A copper cold-plate body has open coolant galleries in its top, and this part closes them at 10.5 bar proof pressure. It must finish flush with the body, in a seat 2 mm deep. Positions are in mm from the middle of the four load screws, x lengthwise.

The body's top reaches x = 80.25 and y = ±47.75. At the other end it stops at x = -80.25, but for a nose that runs on to x = -88.25; the nose is 54 wide at its tip, and its flanks spread at 30° to x.

Two pools, 12 wide, lie at x = 8.5, from y -34 to -10 and from -7 to 26. Galleries 5 wide run from (±21, 31) in to y = 4.5, out to the ends, round loops that reach x = ±74.5 and y = ±32, and back along y = -4.5.

Port spigots, 11 across with flats 10 apart, pass at (8.5, -16) for supply and (8.5, 20) for return; fitters must be able to tell them apart. Studs of 5 mm pass at (±38.5, ±40).

Keep clear of the load screws' 11 mm washers at (±51, ±19), which bear on the body, of drivers at (±51, ±43), and of latch slots in the end corners: beyond y = ±38.5 at x = 77, and beyond y = ±37 at x = -77. We need 20,000 a year.

Copper suits the coolant and brazes to the body in the same heat as everything else. One flat thickness lets a compound die blank and pierce the part from strip.

At 2 mm thick, the cover over a 12 mm pool sees 1.05 x 12² / (2 x 2²) = 19 MPa at proof pressure; soft copper yields near 60.

Four bays, 13.5 mm wide, run in from the long edges past the drivers to the washers, with 1.25 mm to spare round each washer. Between them, 24.5 mm wide necks cover the galleries on their way to the two wings. Beside the loops the wings still lap the body by about 3 mm, enough for the braze. The end corners step back from the latch slots.

The port holes have flats, so they set each socket's angle. Beside them, milled recesses 0.5 mm deep mark the hoses: square for supply, round for return. They inform, but do not prevent a mix-up.

The model, in CadQuery:

```python
"""Cover."""

import math
import cadquery as cq

NOSE_ANGLE = 30
SCREW_X, SCREW_Y = 51, 19
COVER_X, COVER_Y, COVER_R, COVER_INSIDE_R = 78, 45.75, 3.5, 1.5
COVER_STEP_X, COVER_STEP_Y, COVER_WING_X, COVER_NOSE_X, COVER_NOSE_Y = 72.5, 38.5, -74.5, -86, 26
BAY_W = 13.5  # the cover keeps clear of the load screws
COVER_T = 2
BRAZE_GAP = 0.1
PORT_X, SUPPLY_Y, RETURN_Y = 8.5, -16, 20
KEY_X, KEY_W, KEY_STUD, KEY_DEPTH, KEY_R = 23.5, 4.2, 2, 0.5, 0.8
BOSS_X = 38.5
BOSS_Y = 40
BOSS_D = 5
SPIGOT_D = 11
SPIGOT_FLATS = 10
SPIGOT_R = 1
BOSSES = [(x, y) for x in (-BOSS_X, BOSS_X) for y in (-BOSS_Y, BOSS_Y)]
PORTS = [(PORT_X, SUPPLY_Y), (PORT_X, RETURN_Y)]


def cover_blank():
    """The plate with four U-shaped bays in line with the load screws, their mouths rounded."""
    flank_y = COVER_NOSE_Y + (COVER_WING_X - COVER_NOSE_X) * math.tan(math.radians(NOSE_ANGLE))
    rear = [(COVER_X, COVER_STEP_Y), (COVER_STEP_X, COVER_STEP_Y), (COVER_STEP_X, COVER_Y),
            (COVER_WING_X, COVER_Y), (COVER_WING_X, flank_y), (COVER_NOSE_X, COVER_NOSE_Y)]
    inside = [(COVER_STEP_X, COVER_STEP_Y), (COVER_WING_X, flank_y)]

    def is_outside(edge):
        c = edge.Center()
        return abs(c.y) > COVER_Y - 0.01 or c.x > COVER_X - 0.01 or c.x < COVER_NOSE_X + 0.01

    def is_inside(edge):
        c = edge.Center()
        return any(math.hypot(c.x - x, abs(c.y) - y) < 0.01 for x, y in inside)

    return (
        cq.Workplane("XY")
        .polyline(rear + [(x, -y) for x, y in reversed(rear)])
        .close()
        .extrude(-COVER_T)
        .rarray(2 * SCREW_X, 2 * COVER_Y, 2, 2)
        .slot2D(2 * (COVER_Y - SCREW_Y) + BAY_W, BAY_W, 90)
        .cutThruAll()
        .edges("|Z").filter(is_outside).fillet(COVER_R)
        .edges("|Z").filter(is_inside).fillet(COVER_INSIDE_R)
    )


def key_recesses():
    """Recesses, each round a stud: square at the supply, round at the return."""
    # they mark which hose goes where
    square = (
        cq.Workplane("XY")
        .rect(KEY_W, KEY_W)
        .extrude(-KEY_DEPTH)
        .edges("|Z").fillet(KEY_R)
        .rotate((0, 0, 0), (0, 0, 1), 45)
        .cut(cq.Workplane("XY").circle(KEY_STUD / 2).extrude(-KEY_DEPTH))
    )
    ring = cq.Workplane("XY").circle(KEY_W / 2).circle(KEY_STUD / 2).extrude(-KEY_DEPTH)
    return square.translate((KEY_X, SUPPLY_Y, 0)), ring.translate((KEY_X, RETURN_Y, 0))


def spigot_punch(play):
    return (
        cq.Workplane("XY")
        .circle(SPIGOT_D / 2 + play)
        .extrude(-COVER_T)
        .intersect(cq.Workplane("XY").rect(SPIGOT_FLATS + 2 * play, 2 * SPIGOT_D).extrude(-COVER_T))
        .edges("|Z").fillet(SPIGOT_R)  # the punch has no sharp corner
    )


cover = cover_blank().pushPoints(BOSSES).circle(BOSS_D / 2 + BRAZE_GAP).cutThruAll()
for x, y in PORTS:
    cover = cover.cut(spigot_punch(BRAZE_GAP).translate((x, y, 0)))
for recess in key_recesses():
    cover = cover.cut(recess)

result = cover
```
